Please design the mounting that holds the outer window pane in an oven door, so that toughened glass never touches steel and doesn't rattle.

The datum is the inner face of the door's 1 mm steel skin, at the window's centre. The opening in the skin is 245 x 236 mm with 24 mm corners. The pane is 269 x 260 x 4 mm with 10 mm corners, weighs 0.7 kg and goes in from behind. Four steel clamps, each 150 mm long, sit at the middles of the sides. Their upright webs stand 273 mm apart across the width and 264 mm over the height. Their lips lie 6.4 mm behind the skin and reach 6 mm inward over the pane's edge.

The pane runs at about 60 °C, with a hotter pane behind it, and the front is wiped with alcohol. Yearly need: 2,000, one to a door.

Steel faces the glass on three sides: skin in front, clamp webs round the edge, clamp lips behind. I put one closed ring of silicone with a groove round the whole pane. It stands the heat and the alcohol, and pressing it in one piece avoids joints at the corners. The ring is soft enough to be stripped off the core that forms its groove.

The groove is 4 mm wide, like the glass, between two lips of 1.5 mm. That makes 7 mm free, and the clamps close it to 6.4 mm. Each lip is squeezed by 0.3 mm, a fifth of its thickness, which holds the pane without hard pressure.

The outer wall is 2 mm thick and fills the space between glass and webs, so the clamps centre the window. The front lip is 12 mm wide and ends flush with the opening in the skin. The rear lip is only 7 mm wide, so it stretches over the glass at assembly, yet it still reaches 1 mm past the clamps.

The part in CadQuery (millimetres):

```python
"""Window surround."""

import cadquery as cq

WINDOW_W, WINDOW_H, WINDOW_R = 245, 236, 24
GLASS_W, GLASS_H, GLASS_T, SURROUND_T = 269, 260, 4, 1.5


def oblongs(w, h, r):
    return cq.Sketch().rect(w, h).vertices().fillet(r)


def extrude_z(sketch, z0, z1):
    """The sketch lies in x, y."""
    return cq.Workplane("XY").workplane(offset=z0).placeSketch(sketch).extrude(z1 - z0)


thick = GLASS_T + 2 * SURROUND_T
result = (
    extrude_z(oblongs(GLASS_W + 4, GLASS_H + 4, 12), 0, thick)
    .cut(extrude_z(oblongs(WINDOW_W, WINDOW_H, WINDOW_R), 0, SURROUND_T))
    .cut(extrude_z(oblongs(GLASS_W, GLASS_H, 10), SURROUND_T, thick - SURROUND_T))
    .cut(extrude_z(oblongs(GLASS_W - 14, GLASS_H - 14, 8), thick - SURROUND_T, thick))
)
```
